This part collects 200 A from the spring contacts round a fuse plug and passes it to the post of a side tap, in a canister with an earthed shield. The datum is where the post's axis meets the canister's; x runs towards the mouth.

- Fuse tube: ends at x = −14, its last 8 mm being 65 mm across.
- Spring contacts: a separate ring from x = −14 to 10, with a root 63.58 mm across, fitted from the tube's side. Their tips have a 60 mm bore and must be guarded.
- From the mouth come a 57 mm fuse, perhaps off centre, and then a 59 mm contact. The rubber bore before the part is 64 mm across and ends at x = 16.
- Post: 25 mm diameter, square to the axis, its end face 35 mm from it.
- The shield's bore is 96 mm. With 8 mm of insulation, 80 mm remains for this part and a 2 mm conductive rubber cover.
- 1,500 a year.

The post has to be joined for good and with low resistance, so it is silver brazed. A torch flame can embrittle ordinary copper, hence the oxygen-free grade. The ring is turned, pocketed for the post and tinned.

It is 76 mm across, so with its cover it just fills the 80 mm allowed. The pocket's floor gives the braze π × 12.5² = 491 mm², or 0.4 A/mm². Beyond the pocket the current has at least 6.25 × 25 = 156 mm² each way round the ring.

The 63.5 mm bore takes the spring contacts as a press fit. It is finished after brazing, because the heat can distort it. Behind it a 65.2 mm seat leaves 0.1 mm all round for glue on the tube. In front a lip with a 60 mm bore hides the fingertips and clears the 59 mm contact by 0.5 mm. Its cone opens to 64.4 mm and lifts the fuse's nose over the lip. The outer corners are rounded to 2 mm.

CAD program (build123d, mm):

```python
"""Contact ring."""

from functools import cache
from build123d import *

well_x = 444
liner_end_x = 430
liner_in_r = 30
liner_r = 33
liner_step = 0.5
glue_gap = 0.1
braze_gap = 0.05
ring_r, ring_back, ring_front, ring_seat_r = 38, 22, 16, 31.75
post_r, post_z = 12.5, 35


def outline(points):
    """A sketch through (u, v), or (u, v, radius) where the corner is round."""
    with BuildSketch() as sketch:
        Polygon(*[p[:2] for p in points], align=None)
        for u, v, radius in (p for p in points if len(p) == 3):
            fillet(sketch.vertices().sort_by_distance((u, v, 0))[0], radius)
    return sketch.sketch


def turned(profile, plane=Plane.XY):
    """A profile of (length, radius), revolved about the plane's x axis."""
    with BuildPart() as part:
        with BuildSketch(plane):
            add(outline(profile))
        revolve(axis=Axis(plane.origin, plane.x_dir))
    return part.part


liner_spigot_r = liner_r - liner_step
finger_ring_x, lip_x = liner_end_x - well_x, ring_front - 5
ring_outside = [(-ring_back, ring_r, 2), (ring_front, ring_r, 2)]
ring_liner_seat = [(-ring_back, liner_spigot_r + glue_gap), (finger_ring_x, liner_spigot_r + glue_gap)]
ring_lip = [(lip_x, liner_in_r), (lip_x + 1, liner_in_r), (ring_front, liner_in_r + 2.2)]


@cache
def make_contact_ring():
    with BuildPart() as ring:
        add(turned([*ring_outside[::-1], *ring_liner_seat, (finger_ring_x, ring_seat_r), (lip_x, ring_seat_r), *ring_lip]))
        with BuildSketch(Plane.XY.offset(post_z)):
            Circle(post_r + braze_gap)
        extrude(amount=ring_r, mode=Mode.SUBTRACT)
    return ring.part


result = make_contact_ring()
```
